A pool cleaner's handle arm hangs on a short link at its foot, and the two must be pinned together from the inner side. Measured outward from the floor of a recess in the arm, which is 13.4 mm across and 2.4 mm deep, the arm's wall is 3.5 mm thick with a 7.2 mm hole. The link lies against it with a matching 7.2 mm pocket, 2.5 mm deep, and a pilot for a 3.5 mm tapping screw beyond. The hull passes 7.5 mm on the inner side of the recess floor as the handle folds. When the machine is lifted, the joint carries 125 N across the pin; it doesn't turn. Wet, chlorinated, 40,000 a year.

A screw alone would bear on soft plastic with its thread, so a sleeve with a head takes the load and the screw only holds it in. Acetal is tough and takes up little water, and the shape drops out of a simple mould. Chlorine does attack acetal, but at a pool's few mg/l only slowly and from the surface, and the stresses below are low.

The shank tapers from 7 to 6.8 mm and reaches 5.8 mm from the recess floor: through the arm's wall and 2.3 mm into the link, without touching the pocket's floor. With its 3.8 mm hole it leaves 25 mm² in shear, so 125 N gives 5 MPa. The shank's tip is bevelled, so the link's pocket sees 125 N over 1.9 x 6.8 mm, or 10 MPa.

The head is 13 mm across and 3 mm thick, 0.6 mm proud of the arm. A pocket 1.8 mm deep sinks most of the screw's head, which keeps it clear of the hull. One side of the head has a flat 0.5 mm deep, so the gate's stub stays inside the round recess.

CAD program (CadQuery, mm):

```python
"""Link pin. z points outward along its axis; the floor of the arm's recess is at z = 174."""

import cadquery as cq

GATE_FLAT = 0.5                                     # the gate's stub stands on a flat this deep
SMALL_CLEAR = 3.8
TONGUE = (177.5, 182, 13)
PIN_HEAD = 13


def turned(*profile):
    """A body of revolution about z."""
    return cq.Workplane("XZ").polyline(profile).close().revolve(360, (0, 0, 0), (0, 1, 0))


pin = turned(
    (SMALL_CLEAR / 2, 172.8),
    (3.5, 172.8),
    (3.6, 171),
    (PIN_HEAD / 2 - 0.6, 171),
    (PIN_HEAD / 2, 171.5),
    (PIN_HEAD / 2, 174),
    (3.5, 174),
    (3.4, TONGUE[0] + 1.9),
    (3.1, TONGUE[0] + 2.3),
    (SMALL_CLEAR / 2 + 0.1, TONGUE[0] + 2.3),
)
pin = pin.cut(
    cq.Workplane("XY", origin=(PIN_HEAD / 2 - GATE_FLAT, 0, 170))
    .box(PIN_HEAD, 2 * PIN_HEAD, PIN_HEAD, centered=(False, True, False))
)

result = pin
```
